- This cover closes one end of a robot's tub against rain. It comes off for service.
- Datum: the tub's centre, x toward the end, y across.
- The tub's rim is 320 wide and ends at x = 335, with 52 mm corners cut at 45° and rounded to 10.8. A cross bar of the rim, from x = 111 to 140, runs under the cover's inner edge.
- M4 threads in the rim: x = 150, 210 and 268 at y = ±150; x = 325 at y = −70, 0 and 70.
- A foam gasket lies on the rim. Distance rings at the screws hold it at 2 mm.
- The battery's lid ends at x = 126.5. A 3 mm wall stands on the deck from x = 128 to 131 over its full width and presses it down.
- On top go a sensor bracket (two M4 screws at x = 270, y = ±35), an M20 cable gland at (205, 0) and an M16 socket at (168, 0).
- 150 a year.

A flat plate does this, because the foam takes up small errors and the rim gives the support. I cut it by laser from 1.9 mm 5052 sheet, with no bends. The outline follows the tub's rim and starts at x = 128, which leaves 1.5 mm to the battery's lid.

Nine 4.5 mm holes match the rim's threads. The inner edge has no screws of its own, since the wall that stands on it holds it down on the gasket.

The bracket's screws come from above, and nobody can hold a nut inside the closed tub. Their two holes are therefore 5.4 mm, for M4 self-clinching nuts pressed in from below. The gland gets a 20.3 hole and the socket 16.5, both clear of their threads, so each is held by its own nut.

The part in CadQuery (millimetres):

```python
"""Head deck."""

import cadquery as cq

THIN, MID, THICK, STEEL_T = 1.9, 3.04, 4.76, 2.66  # sheet gauges
BEND_R = {THIN: 2, MID: 4, THICK: 6, STEEL_T: 3}  # inside radius by gauge
CLEAR = {3: 3.4, 4: 4.5, 5: 5.5, 6: 6.6, 8: 9}
CLINCH = {4: (5.4, 7.9, 2), 5: (6.4, 8.7, 2), 6: (8.7, 11, 4)}  # shank, body, height
TUB_X, TUB_Y, TUB_CORNER = 335, 160, 52  # half length, half width, corner cut
SCREW_X, SCREW_Y = TUB_X - 10, TUB_Y - 10  # rows of screws on the frame
DECK_SCREWS = [(x, s * SCREW_Y) for x in (150, 210, 268) for s in (-1, 1)] + [(SCREW_X, y) for y in (-70, 0, 70)]
DECK_GLAND_X = 205
DECK_GLAND_D = 20
DECK_SOCKETS = {"supply": (168, 0, 90), "network": (208, 42, 90), "aerial": (208, -42, -90)}  # x, y and turn of the plug
COVER_START = 128
SONAR_SCREWS = [(270, -35), (270, 35)]
SOCKET_HOLE = 16.5


def half_octagon(start, x, y, cut):
    return [(start, -y), (x - cut, -y), (x, cut - y), (x, y - cut), (x - cut, y), (start, y)]


def end_deck(sockets):
    return (
        cq.Workplane("XY")
        .polyline(half_octagon(COVER_START, TUB_X, TUB_Y, TUB_CORNER))
        .close()
        .extrude(-THIN)
        .edges("|Z and (not <X)")
        .fillet(BEND_R[THICK] + THICK)
        .edges("|Z and <X")
        .fillet(2)
        .pushPoints(DECK_SCREWS)
        .hole(CLEAR[4])
        .pushPoints(SONAR_SCREWS)
        .hole(CLINCH[4][0])
        .pushPoints([(DECK_GLAND_X, 0)])
        .hole(DECK_GLAND_D + 0.3)
        .pushPoints([DECK_SOCKETS[name][:2] for name in sockets])
        .hole(SOCKET_HOLE)
    )


def make_head_deck():
    return end_deck(["supply"])


result = make_head_deck()
```
